The robot's back needs a cover that shows a hotel's print and holds the emergency stop. Heights are from the floor, x from the middle, y rearward from the robot's axis.

It fills the space between side shells that end at x = ±153, from 356 up to 967. Four posts with M4 threads end at x = ±120: at y = 222.5, height 506, and at y = 202.5, height 845.

The print is a sheet of 258 x 470 x 1 mm, centred at height 708. It is held by magnets on the heads of the cover's screws and must come off without tools.

The stop switch needs a 22 mm panel hole at height 398, in a 3 mm wall whose outer face is at y = 219. Its red pad is 88 x 72 mm and moves 4 mm. It slides on two 5 mm pins at x = ±28, and a hit at its corner, 57 mm off centre, must not jam it. Staff push the robot by this cover; four ribs of the top cap, at x = ±35 and ±100, stand 0.3 mm behind its top edge and reach 9 mm down to take the push. Volume is 1,500 a year.

Curved skin, recess, pocket and bosses in one piece call for a moulding. It is ABS, with 3 mm walls, pulled straight to the rear.

The print needs a flat surface, so the middle is raised into a plane that leans slightly inward toward the top. Its face is 3.9 mm thick to allow a recess 1 mm deep. The recess's lower edge and sides open by 1 degree toward the rear; cut square to the leaning face, the lower edge would hook the mould by 0.06 mm. A shallow notch at each side lets a fingernail under the sheet. The four screws sit in wells inside the recess, where the print hides them.

The stop pad gets its own pocket, 1 mm larger all round. Its pins run in sleeves of PTFE-filled acetal, 5.3 mm inside and 32 mm long, pressed into bores of 7.3 mm. At their friction of 0.15 a guide that long jams only when pushed more than 32 / (2 x 0.15) = 107 mm off centre, well beyond the pad's corner, and 47% of a push at the corner reaches the switch. Bores in the bare ABS would be too little: at a friction of 0.25 the limit is 64 mm and friction takes 57/64 of a push at the corner, so the switch needs nine times its own force, and dry steel on ABS can reach 0.35, where the limit is 46 mm and the pad jams. Each bore's boss is 10.5 mm wide at its free end, which leaves 1.6 mm of wall round the sleeve. Both bores are moulded undersize and then drilled, since moulded holes that deep need draft and would let the sleeves tilt. Two small holes in the sides are drilled too, as they lie across the pull.

CAD program (build123d, mm):

```python
"""Back panel."""

import math
from functools import cache
from build123d import *

WALL = 3  # moulded shells
SEAM = 0.3  # each shell stands this far back from a joint line
DRAFT = math.tan(math.radians(1))
SHEET = 2.5  # thickness of the frame that carries the posts
CLEAR = {3: 3.4, 4: 4.5, 5: 5.5, 6: 6.6, 8: 9}  # clearance holes, ISO 273 medium
FOOT_R = 238
FOOT_Z = 356
SKIN = [
    (300, 245, 247, 245, 2.0),
    (356, FOOT_R, FOOT_R, FOOT_R, 2.0),
    (412, 226, 223, 227, 2.45),
    (468, 213, 208, 215, 3.2),
    (524, 202, 197, 206, 4.25),
    (580, 195, 191, 201, 5.3),
    (636, 191, 189, 198, 5.9),
    (692, 192, 189, 198, 6.0),
    (748, 197, 189, 199, 6.0),
    (804, 201, 189, 201, 6.0),
    (860, 204, 189, 202, 6.0),
    (916, 205, 189, 203, 6.0),
    (972, 205, 189, 203, 6.0),
    (1028, 205, 189, 203, 6.0),
]
SEAM_X = 153
RIM_Z = 967
BACK_X, BACK_Z, BACK_Y, BACK_LEAN = 139, 449, 234, 0.056  # raised back: half width, foot and face at its lower edge
BACK_FACE = 1.3  # its face is this many walls thick, for the sheet's recess
BACK_SHEET, BACK_SHEET_Z, NAIL_NOTCH = (258, 470, 1), 708, (12, 2.1)
BACK_VENT, BACK_VENT_D = (144, 210, 468), 2.5
STOP_PAD = (88, 72, 18)
STOP_Z = 398
STOP_SEAT_Y = 219
STOP_PIN_X = 28
STOP_GUIDE = (7.3, 32)  # bore and length, for a pressed-in sleeve of PTFE-filled acetal, 5.3 inside
FRAME_Y = (-135, 150)
BACK_SCREWS = [(120, 506, 70), (120, 845, 50)]  # x, z, spacer


def slab(x=(-400, 400), y=(-400, 400), z=(0, 1100)):
    return Solid.make_box(x[1] - x[0], y[1] - y[0], z[1] - z[0], Plane((x[0], y[0], z[0])))


def outline(points):
    """A flat face through corners (x, y), or (x, y, radius) where they are rounded."""
    corners, edges, ends = [Vector(*p[:2]) for p in points], [], []
    for k, (point, at) in enumerate(zip(points, corners)):
        if len(point) < 3:
            ends.append((at, at))
            continue
        back, on = (corners[k - 1] - at).normalized(), (corners[(k + 1) % len(corners)] - at).normalized()
        half = math.radians(back.get_angle(on)) / 2
        ends.append((at + back * (point[2] / math.tan(half)), at + on * (point[2] / math.tan(half))))
        edges.append(Edge.make_three_point_arc(ends[-1][0], at + (back + on).normalized() * (point[2] / math.sin(half) - point[2]), ends[-1][1]))
    edges += [Edge.make_line(a[1], b[0]) for a, b in zip(ends, ends[1:] + ends[:1]) if (a[1] - b[0]).length > 1e-6]
    face = Face(Wire(edges))
    return face if face.normal_at().Z > 0 else -face


def oblong(x, y, r):
    return outline([(x[0], y[0], r), (x[1], y[0], r), (x[1], y[1], r), (x[0], y[1], r)])


def mirrored(half):
    """A whole outline from its right half."""
    return half + [(-p[0], *p[1:]) for p in half[::-1]]


def both_sides(points):
    return [(side * p[0], *p[1:]) for side in (-1, 1) for p in points]


def rod(at, way, d, length):
    return Solid.make_cylinder(d / 2, length, Plane(at, z_dir=way))


def boss(at, way, d, length=60):
    """A drafted boss whose free end lies at the point, growing along way into its wall."""
    return Solid.make_cone(d / 2, d / 2 + length * DRAFT, length, Plane(at, z_dir=way))


def well_boss(at, way, thread):
    return boss(at, way, 2 * thread + 5)


def well_bore(at, way, thread):
    """The counterbore and hole of a well, whose screw bears one wall above the seat."""
    return [boss(Vector(at) + Vector(way) * WALL, way, 2 * thread + 0.6), rod(Vector(at) - Vector(way), way, CLEAR[thread], WALL + 2)]


def skin_point(angle, half, front, back, fullness, inset=0.0):
    c, s = math.cos(angle), math.sin(angle)
    depth = back if s > 0 else front
    r = (abs(c / half) ** fullness + abs(s / depth) ** fullness) ** (-1 / fullness)
    normal = Vector(math.copysign(abs(r * c / half) ** (fullness - 1) / half, c), math.copysign(abs(r * s / depth) ** (fullness - 1) / depth, s)).normalized()
    return Vector(r * c, r * s) - normal * inset


def section(z, row, inset=0.0):
    points = [skin_point(math.radians(90 + 7.5 * k), *row, inset) + Vector(0, 0, z) for k in range(48)]
    return Wire([Edge.make_spline(points, periodic=True, parameters=list(range(49)))])


@cache
def skin(inset=0.0):
    """The body's outer shape, or what lies inset inside it."""
    return Solid.make_loft([section(row[0], row[1:], inset) for row in SKIN])


def back_plane():
    """The face of the raised back, which leans out toward its foot."""
    return Plane((0, BACK_Y, BACK_Z), (-1, 0, 0), (0, 1, BACK_LEAN))


def raised_back(inset=0.0):
    face = back_plane().offset(-BACK_FACE * inset) * oblong((-BACK_X + inset, BACK_X - inset), (inset, 600), 8 - inset).outer_wire()
    root = back_plane().offset(-60) * oblong((-BACK_X - 12 + inset, BACK_X + 12 - inset), (inset - 8, 600), 12 - inset).outer_wire()
    return Solid.make_loft([root, face], ruled=True)


def stop_outline(grow=0.0):
    x, z = STOP_PAD[0] / 2 + grow, STOP_PAD[1] / 2 + grow
    return outline(mirrored([(x, -z, 8 + grow), (x - 2, z, 22 + grow)]))


def stop_pocket(grow=0.0):
    wires = [Pos(0, y, STOP_Z) * (Plane.XZ * stop_outline(1 + grow + extra)).outer_wire() for y, extra in ((STOP_SEAT_Y - grow, 0), (STOP_SEAT_Y + 40, 0.7))]
    return Solid.make_loft(wires, ruled=True)


REAR_FRAME_Y = FRAME_Y[1] + SHEET
BACK_WELLS = [((x, REAR_FRAME_Y + spacer, z), (0, 1, 0), 4) for x, z, spacer in both_sides(BACK_SCREWS)]
STOP_GUIDES = [(x, STOP_SEAT_Y - STOP_GUIDE[1], STOP_Z) for x in (-STOP_PIN_X, STOP_PIN_X)]


@cache
def back_moulding():
    width, height, thickness = BACK_SHEET
    with BuildPart() as panel:
        add(skin().fuse(raised_back()))
        add(slab((-SEAM_X + SEAM, SEAM_X - SEAM), (100, 400), (FOOT_Z + SEAM, RIM_Z)), mode=Mode.INTERSECT)
        add(skin(WALL).fuse(raised_back(WALL)).cut(stop_pocket(WALL), *[well_boss(*w) for w in BACK_WELLS]), mode=Mode.SUBTRACT)
        add([stop_pocket(), rod((0, 200, STOP_Z), (0, 1, 0), 22.3, 30)], mode=Mode.SUBTRACT)  # 22 mm panel hole, IEC 60947-5-1
        add([boss(at, (0, 1, 0), STOP_GUIDE[0] + 3.2, STOP_GUIDE[1] - 1) for at in STOP_GUIDES])
        add([Solid.make_cone(3.4, 3, STOP_GUIDE[1] - WALL, Plane(at, z_dir=(0, 1, 0))) for at in STOP_GUIDES], mode=Mode.SUBTRACT)  # cored for the drill
        x, low, high = width / 2 + 1, BACK_SHEET_Z - BACK_Z - height / 2 - 1, BACK_SHEET_Z - BACK_Z + height / 2 + 1
        recess = [back_plane().offset(out - thickness) * oblong((-x - out * DRAFT, x + out * DRAFT), (low - out * (BACK_LEAN + DRAFT), high), 5).outer_wire() for out in (0, 5)]
        add(Solid.make_loft(recess, ruled=True), mode=Mode.SUBTRACT)  # its lower edge and sides open by 1 degree toward the rear
        d, depth = NAIL_NOTCH
        notch = Solid.make_cone(d / 2 - 1, d / 2 + 1, 2 * depth, Plane.XY.offset(-depth))
        add([back_plane() * Pos(x, BACK_SHEET_Z - BACK_Z) * notch for x in (-width / 2, width / 2)], mode=Mode.SUBTRACT)
        add([b for w in BACK_WELLS for b in well_bore(*w)], mode=Mode.SUBTRACT)
    return panel.part


x, y, z = BACK_VENT
with BuildPart() as panel:
    add(back_moulding())
    add([rod((side * (x + 3), y, z), (-side, 0, 0), BACK_VENT_D, 9) for side in (-1, 1)], mode=Mode.SUBTRACT)
    add([rod(at, (0, 1, 0), *STOP_GUIDE) for at in STOP_GUIDES], mode=Mode.SUBTRACT)

result = panel.part
```
